- Joins a robot's fixed base to its waist drive and closes the purged base from above.
- Datum: waist axis.
- Base rim below: Ø369 outside, Ø336 bore, twelve M8 threads on Ø352 from 0°, Ø8 dowel at 15°.
- Reducer above: Ø250, pilot Ø66 x 3 round a Ø58 way for cables and purge air, ten M10 threads on Ø228 every 30° from -135° to 135°. A Ø8 dowel on that circle at 36° projects 14 mm.
- Motor below, 95 mm off at 180°: pilot Ø110 x 3, four M8 screws on Ø145. Its Ø34 gear passes up into the reducer. Its shaft has a seal.
- A hose tube's Ø32 bush at radius 150, 145°.
- A stop with two M12 screws, 33 mm either side of radius 139.5 at 345°.
- Peak: 2,000 N·m twist, 3,200 N·m tilt.
- Reducer grease must stay out of the motor. 100 a year.

Drive, motor and base must share one accurate plate, because the motor's gear meshes inside the reducer. It is milled from 6061 plate; the base pilot and the bores for reducer and motor are cut in one set-up, from below.

The plate is 25 mm thick with a 3 mm pilot of Ø335.9 for the base. Tilt puts 2 x 3,200 / (12 x 0.176) = 3 kN on the worst M8 screw.

The reducer is centred by its pilot. Its dowel only clocks it, so it enters a radial slot of 10 x 8.05 mm, 15 mm deep; a round hole would fight the pilot.

The gear passes through a Ø36 hole. A recess of Ø45 x 2 at the top and a motor pocket 5 mm deep, 2 mm more than the motor's pilot, each hold an O-ring, so that no grease leaks out at the two joints. Grease can still run down the gear's hole to the motor's face; only the motor's shaft seal keeps it out of the motor, so a motor without one must not be fitted.

The ten M10 screws enter from below, where the turning arm does not cover them.

The model, in FreeCAD:

```python
"""Waist plate."""

import math
import FreeCAD as App
import Part
from FreeCAD import Vector

SLIP = 0.05  # play on the diameter of a dowel; the base pilot has twice this
CLEAR = {3: 3.4, 4: 4.5, 5: 5.5, 6: 6.6, 8: 9, 10: 11, 12: 13.5, 16: 18}
CORD, CORD_GAP, INPUT_RING = 2.5, 2, 40  # O-rings, the gap that squeezes them, and the bore of that round a reducer's input
SPIGOT = 3
SERVO_PILOT, SERVO_CIRCLE, SERVO_SCREW = 110, 145, 8
REDUCER_PILOT, REDUCER_OFFSET, REDUCER_PINION = 66, 95, 34
CASE_R, CASE_SCREW, CASE_STEP, CASE_PIN = 114, 10, 30, 36
PIN = 8
CASE_PIN_DEPTH = 14
DOWEL_SLOT = (PIN + 2, PIN + SLIP)
CASE_SLOT_DEPTH = CASE_PIN_DEPTH + 1
CORNERS = (45, 135, 225, 315)
PLATE = 25
TUNNEL_HOLE = 32
TUNNEL_R = 150
TUNNEL_ANGLE = 145
BASE_D = 374
WAIST_SCREW_R = 176
WAIST_PILOT = 336
WAIST_STOP_ANGLE, WAIST_STOP_R, WAIST_STOP_SCREW = 345, 127, 33  # where the hoses' loop never comes


def polar(r, angle):
    return r * math.cos(math.radians(angle)), r * math.sin(math.radians(angle))


def circle_of(r, angles, x=0, y=0):
    return [(x + u, y + v) for u, v in (polar(r, a) for a in angles)]


def evenly(count, start=0):
    return [start + 360 * k / count for k in range(count)]


def disc(d, z0, z1, x=0, y=0):
    return Part.makeCylinder(d / 2, z1 - z0, Vector(x, y, z0))


def drill(shape, d, z0, z1, at=((0, 0),)):
    for x, y in at:
        shape = shape.cut(disc(d, z0, z1, x, y))
    return shape


WAIST_HOLES, WAIST_DOWEL = circle_of(WAIST_SCREW_R, evenly(12)), circle_of(WAIST_SCREW_R, [15])
WAIST_STOP_HOLES = circle_of(WAIST_STOP_SCREW, evenly(2, WAIST_STOP_ANGLE + 90), *polar(WAIST_STOP_R + PLATE / 2, WAIST_STOP_ANGLE))
TUNNEL_AT = polar(TUNNEL_R, TUNNEL_ANGLE)


def case_holes():
    """The motor's side, at 180 degrees, is left free."""
    return circle_of(CASE_R, range(-135, 136, CASE_STEP))


def dowel_slot(radius, angle, top, depth):
    """The pilot centres a reducer. The dowel only clocks it, and is free toward the axis."""
    length, width = DOWEL_SLOT
    r = width / 2
    x0, x1 = radius - length / 2 + r, radius + length / 2 - r
    wire = Part.Wire([
        Part.LineSegment(Vector(x0, -r, top), Vector(x1, -r, top)).toShape(),
        Part.Arc(Vector(x1, -r, top), Vector(x1 + r, 0, top), Vector(x1, r, top)).toShape(),
        Part.LineSegment(Vector(x1, r, top), Vector(x0, r, top)).toShape(),
        Part.Arc(Vector(x0, r, top), Vector(x0 - r, 0, top), Vector(x0, -r, top)).toShape(),
    ])
    slot = Part.Face(wire).extrude(Vector(0, 0, -depth))
    return slot.rotated(Vector(0, 0, 0), Vector(0, 0, 1), angle)


def reducer_seat(shape, wall, top):
    """The bores of a wall that has a reducer on top and its motor behind. An O-ring at each end seals the way of the input gear."""
    motor = [(-REDUCER_OFFSET, 0)]
    bottom = top - wall
    shape = drill(shape, REDUCER_PILOT, bottom - 3, top)
    shape = drill(shape, REDUCER_PINION + 2, bottom, top, motor)
    shape = drill(shape, INPUT_RING + 2 * CORD, top - CORD_GAP, top, motor)
    shape = drill(shape, SERVO_PILOT, bottom, bottom + SPIGOT + CORD_GAP, motor)
    shape = drill(shape, SERVO_SCREW, bottom, top, circle_of(SERVO_CIRCLE / 2, CORNERS, *motor[0]))
    return shape.cut(dowel_slot(CASE_R, CASE_PIN, top, CASE_SLOT_DEPTH))


part = disc(BASE_D, 0, PLATE).fuse(disc(WAIST_PILOT - 2 * SLIP, -3, 0)).removeSplitter()
part = reducer_seat(part, PLATE + 3, PLATE)
part = drill(part, TUNNEL_HOLE, -3, PLATE, [TUNNEL_AT])
part = drill(part, PIN + SLIP, 0, PLATE, WAIST_DOWEL)
part = drill(part, CLEAR[CASE_SCREW], -3, PLATE, case_holes())
part = drill(part, CLEAR[8], 0, PLATE, WAIST_HOLES)
part = drill(part, 12, -3, PLATE, WAIST_STOP_HOLES)

result = part.removeSplitter()
Part.show(result)
```
